- Function: carries the seat cushion of a powered wheelchair, under the thighs and behind the calves.
- Datum: top of the front seat beam, on its centre line; rearward and up positive.
- Two steel box beams, 40 mm wide, tops level, centres 286 mm apart; a 6 mm rib joins them in the middle, flush on top.
- M6 threads in the beams, 105 mm each side of the middle: at -10 and 10 in front, and at 276 behind.
- The backrest's foot begins at 287.
- Frame tubes stand 375 mm apart, inside faces.
- Four steel lugs hang from the front beam, behind the cushion's front drop. Their round ends, 15 mm in radius, are centred 49 mm ahead of the datum and 129.6 mm below it.
- Cushion: 19 mm foam; its sides rise 68 mm and need backing. Its front turns down 39 mm ahead of the datum and leans 18.5° from the vertical, for 189 mm.
- Load: 1,000 N. Damp, salty use.
- 50 a year.

The cushion has a floor, a front drop and two sides, and folded sheet follows all of them in one piece. I choose 5052-H32, 3.18 mm thick: it bends to a 5 mm inside radius and stands damp. The sheet is 1/8 inch, because 3.42 mm is a steel gauge, in which 5052 isn't stocked.

The floor ends at 285, just short of the backrest's foot. In front it folds down into a 167 mm apron at the calves' angle, shorter than the foam, so no metal edge reaches the leg. The side flanges rise 80 mm and lean out 4°. They stiffen the pan, and stay 4.7 mm clear of the frame tubes. Of the foam sides they back 61 mm of the 68 mm above the cushion's face, and end below the foam's top. Flanges of 32 mm that lean out 10° would back only the foot, 12.5 mm, and at full height and that lean they would run 5 mm into the tubes. The steeper flanges hold the soft sides about 6 mm further in at the top than they would stand alone.

Between the beams the span is 246 mm. Without help from rib or flanges, 1,000 × 246 / 8 = 31 N m on 566 mm³ gives 54 MPa, about a third of the alloy's 160 MPa yield.

The six holes are drilled after folding and are 7.5 mm for M6, so small errors in the folds don't matter to them. They do matter to the apron: it passes the lugs by 1.5 mm, and a front fold 0.6° too tight closes that gap. This fold is 71.5°, never more, and at most 1° less. The long cut edges are brushed.

CAD program (FreeCAD, mm):

```python
"""Seat pan.

x runs across from the middle, y to the rear, z up. The brief's datum lies at y = -111, z = 447.82.
"""

import math
import FreeCAD as App
import Part
from FreeCAD import Vector

POST_LEAN = 18.5
BEAM_Y = (-111, 175)
BEAM_SCREW_X = 105
BEAM_SCREW_Y = 10
SEAT_HOLE = 7.5
SEAT_Z = 470
SEAT_NOSE_Y = -150
FOAM_T, PAN_T, PAN_W, PAN_R, PAN_APRON = 19, 3.18, 336, 5, 167  # the pan is 1/8 inch sheet
PAN_FLANGE_X, PAN_FLANGE_H, PAN_FLANGE_LEAN, PAN_FLANGE_Y = 174, 80, 4, (-115, 150)  # they stiffen the pan and back the foam sides
PAN_TOP = SEAT_Z - FOAM_T
EDGE_BREAK = 0.3  # chamfer on the cut edges of the flat faces
SIDES = (1, -1)  # left, right


def sin(degrees):
    return math.sin(math.radians(degrees))


def cos(degrees):
    return math.cos(math.radians(degrees))


def polar(r, degrees, start=(0, 0)):
    return (start[0] + r * cos(degrees), start[1] + r * sin(degrees))


def meet(a, angle_a, b, angle_b):
    """Where two lines cross, each through a point at an angle."""
    run = ((b[0] - a[0]) * sin(angle_b) - (b[1] - a[1]) * cos(angle_b)) / sin(angle_b - angle_a)
    return polar(run, angle_a, a)


def heading(a, b):
    return math.degrees(math.atan2(b[1] - a[1], b[0] - a[0]))


def outline(points, radii):
    """A closed polygon with rounded corners; radii: one for each point, 0 for a sharp corner."""
    corners = [Vector(x, y, 0) for x, y in points]
    arcs, starts, ends = [], [], []
    for k, (p, r) in enumerate(zip(corners, radii)):
        if not r:
            arcs.append(None)
            starts.append(p)
            ends.append(p)
            continue
        u = (corners[k - 1] - p).normalize()
        v = (corners[(k + 1) % len(corners)] - p).normalize()
        half = u.getAngle(v) / 2
        inward = (u + v).normalize()
        start = p + u * (r / math.tan(half))
        end = p + v * (r / math.tan(half))
        middle = p + inward * (r / math.sin(half) - r)
        arcs.append(Part.Arc(start, middle, end).toShape())
        starts.append(start)
        ends.append(end)
    edges = []
    for k, arc in enumerate(arcs):
        if arc:
            edges.append(arc)
        edges.append(Part.LineSegment(ends[k], starts[(k + 1) % len(starts)]).toShape())
    return Part.Face(Part.Wire(edges))


def folded(points, thick, radius):
    """The section of a folded sheet whose left face runs through the points; radius: inside, one for all bends."""
    ways = [heading(a, b) for a, b in zip(points, points[1:])]
    back = [polar(thick, w - 90, p) for w, p in zip(ways, points)]
    far = [back[0], *(meet(back[k], ways[k], back[k + 1], ways[k + 1]) for k in range(len(ways) - 1)), polar(thick, ways[-1] - 90, points[-1])]
    near_radii, far_radii = [0] * len(points), [0] * len(points)
    for k in range(1, len(points) - 1):
        inner, outer = (near_radii, far_radii) if sin(ways[k] - ways[k - 1]) > 0 else (far_radii, near_radii)
        inner[k] = radius
        outer[k] = radius + thick
    return outline(points + far[::-1], near_radii + far_radii[::-1])


POST_DOWN = 270 - POST_LEAN
PAN_KNEE = meet((0, PAN_TOP), 0, polar(FOAM_T, -POST_LEAN, (SEAT_NOSE_Y, SEAT_Z)), POST_DOWN)
PAN_PATH = [polar(PAN_APRON, POST_DOWN, PAN_KNEE), PAN_KNEE, (BEAM_Y[1] - 1, PAN_TOP)]


def grid(middle, pitch):
    return [(middle[0] + i * pitch[0] / 2, middle[1] + j * pitch[1] / 2) for i in (-1, 1) for j in (-1, 1)]


BEAM_SCREWS = grid((0, 0), (2 * BEAM_SCREW_X, 2 * BEAM_SCREW_Y))
PAN_SCREWS = [(x, BEAM_Y[0] + y) for x, y in BEAM_SCREWS] + [(k * BEAM_SCREW_X, BEAM_Y[1] - BEAM_SCREW_Y) for k in SIDES]


def seat_pan_blank():
    section = folded(PAN_PATH, PAN_T, PAN_R)
    section.Placement = App.Placement(Vector(-PAN_W / 2, 0, 0), App.Rotation(Vector(1, 1, 1), 120))  # section x, y to y, z
    pan = section.extrude(Vector(PAN_W, 0, 0))

    half = [(PAN_FLANGE_X, PAN_TOP), polar(PAN_FLANGE_H, 90 - PAN_FLANGE_LEAN, (PAN_FLANGE_X, PAN_TOP))]
    section = folded([(-x, z) for x, z in half[::-1]] + half, PAN_T, PAN_R)
    section.Placement = App.Placement(Vector(0, PAN_FLANGE_Y[0], 0), App.Rotation(Vector(1, 0, 0), 90))  # section x, y to x, z
    flanges = section.extrude(Vector(0, PAN_FLANGE_Y[1] - PAN_FLANGE_Y[0], 0))

    holes = [Part.makeCylinder(SEAT_HOLE / 2, 4 * PAN_T, Vector(x, y, PAN_TOP - 2 * PAN_T)) for x, y in PAN_SCREWS]
    return pan.fuse(flanges).removeSplitter().cut(holes)


blank = seat_pan_blank()

# the cut faces are as narrow as the sheet is thick; their long edges are the rims
cut_faces = [f for f in blank.Faces if isinstance(f.Surface, Part.Plane) and f.Area < PAN_T / 2 * f.OuterWire.Length]
rims = [e for f in cut_faces for e in f.Edges if abs(e.Length - PAN_T) > 0.01]

result = blank.makeChamfer(EDGE_BREAK, rims)
Part.show(result)
```
